- Carries the motor of a robot joint and centres it on the gear. 100 a year, five per robot.
- Datum: the motor-side face of the gear's fixed ring, z toward the motor.
- Fixed ring: 110 diameter, twelve M5 screws on a 100 circle. Its other housing ends at z = -8.1; an O-ring 110 x 2 goes between.
- The gear's flexible cup, 81 across, turns flush with z = 0; its input hub is 31.4 across and reaches z = 6.2.
- Joint housing: bore 120, bulkhead face at z = 7 with a 91 opening. Eight of the screws clamp it; up to 640 Nm passes. Neither grease nor rain, which enters at the joint's open seam, may get past the bore.
- Motor: stator 85 x 26 from z = 11, bonded; windings 80.6 across reach 5.5 beyond each end.
- Front bearing: 30 x 7 from z = 9.
- Rear bearing plate: pilot 84.96, seats at z = 54; three radial M3 threads at z = 49.

Gear, stator and front bearing must share one axis, so one turned piece in 6061-T6 holds all three.

A 7 mm flange sits between the gear ring and the bulkhead, and friction carries the torque: eight high-strength M5 at 12 kN give 8 × 12 × 0.15 × 50 mm = 720 Nm, above the 640. A skirt reaches 7.9 mm down over the ring to centre it and stops 0.2 short of the other housing, with a chamfer for the O-ring. A groove round the flange takes another that seals the 120 bore.

The motor tube is 90 outside, so it passes the 91 opening, and 85.05 inside, which leaves room for adhesive. A shoulder sets the stator's depth. The 3 mm floor clears both windings and gear, with a 1.5 mm recess over the turning cup. A boss on it holds the bearing inside the winding ring, which keeps the drive short. Three countersunk holes take the rear plate's screws flush.

CAD program (build123d, mm):

```python
"""Motor case. z = 0 is the far face of the gear's fixed ring, 14 below the brief's datum; z runs toward the motor in both."""

from collections import namedtuple
from math import cos, radians, sin
from build123d import *

EDGE = 0.5  # lead-in on bores and spigots
BULKHEAD = (15, 23)
GEAR_Z = -6  # this program's z = 0, measured from the joint's seam, as BULKHEAD is
CASE, REGISTER, REGISTER_GAP = 120, 5.9, 0.2  # gear case and motor case nearly meet round the circular spline, with an O-ring between the three
CASE_PILOT, CASE_RING, CASE_GROOVE = CASE - 0.18, 117, (16, 18.65)  # an O-ring seals it in its housing
SPLINE = 110
SPLINE_W = 14
SPLINE_PCD = 100
SPLINE_SCREWS = 12
WAVE_HUB = 31.4
BALL_OD = 30
BALL_W = 7
BALL_LIP = 26
FRONT_BALL = 23
BALL_BOSS = 39
BALL_SEAT = BALL_OD - 0.005
STATOR = 85
STATOR_Z = 25
MOTOR_CASE, MOTOR_FLANGE, MOTOR_FLOOR, MOTOR_TOP = 90, BULKHEAD[0] - GEAR_Z, (15.5, 18.5), 68
SHIELD_SCREW_Z = 63
G18, G18_PITCH = 9.73, 0.907  # ISO 228 G1/8
PITCH = {3: 0.5, 4: 0.7, 5: 0.8, 6: 1, 12: 1.75, 14: 1, 16: 1.5, 20: 1.5, G18: G18_PITCH}
DOWN = (Align.CENTER, Align.CENTER, Align.MAX)
Holes = namedtuple("Holes", "face spots d depth kind head sink", defaults=("through", None, None))
Turned = namedtuple("Turned", "outline grooves", defaults=((),))


def ring(pcd, count, start=0):
    return [(pcd / 2 * cos(radians(start + 360 * k / count)), pcd / 2 * sin(radians(start + 360 * k / count))) for k in range(count)]


def under(z):
    return Plane((0, 0, z), x_dir=(1, 0, 0), z_dir=(0, 0, -1))


def side(angle, reach, z=0):
    """A face that looks away from the z axis; its y is z."""
    out = Vector(cos(radians(angle)), sin(radians(angle)), 0)
    return Plane(out * reach + Vector(0, 0, z), x_dir=(-out.Y, out.X, 0), z_dir=out)


def drill(*groups):
    for h in groups:
        with Locations(*[h.face.location * Pos(*spot) for spot in h.spots]):
            Cylinder(h.d / 2, h.depth, align=DOWN, mode=Mode.SUBTRACT)
            if h.kind == "tap":
                Cylinder(round(h.d - PITCH[h.d], 1) / 2, h.depth + 3 * PITCH[h.d], align=DOWN, mode=Mode.SUBTRACT)
            if h.kind == "ream":
                Cylinder(round(h.d - 0.2, 1) / 2, h.depth + 1, align=DOWN, mode=Mode.SUBTRACT)
            if h.head:
                Cylinder(h.head[0] / 2, h.head[1], align=DOWN, mode=Mode.SUBTRACT)
            if h.sink:
                Cone(h.d / 2, h.sink / 2, (h.sink - h.d) / 2, align=DOWN, mode=Mode.SUBTRACT)


def broken(outline, edge=EDGE):
    """The outline as (radius, z), anticlockwise, with a chamfer on each square outer corner."""
    points = [Vector(d / 2, z) for d, z in outline]
    if sum(a.cross(b).Z for a, b in zip(points, points[1:] + points[:1])) < 0:
        points.reverse()
    out = []
    for a, b, c in zip(points[-1:] + points[:-1], points, points[1:] + points[:1]):
        u, v = (b - a).normalized(), (c - b).normalized()
        size = min(edge, (b - a).length / 3, (c - b).length / 3)
        out += [b - u * size, b + v * size] if b.X > 0 and u.cross(v).Z > 0.99 and size > 0.15 else [b]
    return [(p.X, p.Y) for p in out]


def section(turned, edge=EDGE):
    with BuildSketch(Plane.XZ) as half:
        Polygon(*broken(turned.outline, edge), align=None)
        for d, low, high, where in turned.grooves:
            with Locations((d / 2, low)):
                Rectangle(d / 2, high - low, align=(Align.MIN if where == "out" else Align.MAX, Align.MIN), mode=Mode.SUBTRACT)
    return half.sketch


SPLINE_SPOTS = ring(SPLINE_PCD, SPLINE_SCREWS)
SHIELD_FACES = [side(a, MOTOR_CASE / 2, SHIELD_SCREW_Z) for a in (0, 120, 240)]
SPLINE_SEAT = SPLINE + 0.02
SKIRT = REGISTER + REGISTER_GAP
VEE = 1.9
STATOR_SEAT, WINDING_ROOM, WAVE_ROOM, FRONT_TOP = STATOR + 0.05, STATOR - 2.4, WAVE_HUB + 1.6, FRONT_BALL + BALL_W
MOTOR_SHELL = Turned([(SPLINE_SEAT, SKIRT + VEE), (SPLINE_SEAT + 2 * VEE, SKIRT), (CASE_PILOT, SKIRT), (CASE_PILOT, MOTOR_FLANGE), (MOTOR_CASE, MOTOR_FLANGE), (MOTOR_CASE, MOTOR_TOP), (STATOR_SEAT, MOTOR_TOP),
                      (STATOR_SEAT, STATOR_Z), (WINDING_ROOM, STATOR_Z), (WINDING_ROOM, MOTOR_FLOOR[1]), (BALL_BOSS, MOTOR_FLOOR[1]), (BALL_BOSS, FRONT_TOP), (BALL_SEAT, FRONT_TOP), (BALL_SEAT, FRONT_BALL),
                      (BALL_LIP, FRONT_BALL), (BALL_LIP, FRONT_BALL - 1.5), (WAVE_ROOM, FRONT_BALL - 1.5), (WAVE_ROOM, MOTOR_FLOOR[0]), (84, MOTOR_FLOOR[0]), (84, SPLINE_W), (SPLINE_SEAT, SPLINE_W)],
                     [(CASE_RING, *CASE_GROOVE, "out")])
MOTOR_SHELL_HOLES = [Holes(under(SPLINE_W), SPLINE_SPOTS, 5.5, MOTOR_FLANGE - SPLINE_W), *[Holes(face, [(0, 0)], 3.2, (MOTOR_CASE - STATOR) / 2 + 0.5, sink=6.8) for face in SHIELD_FACES]]
turned = MOTOR_SHELL
holes = MOTOR_SHELL_HOLES
edge = EDGE

with BuildPart() as piece:
    revolve(section(turned, edge), Axis.Z)
    drill(*holes)

result = piece.part
```
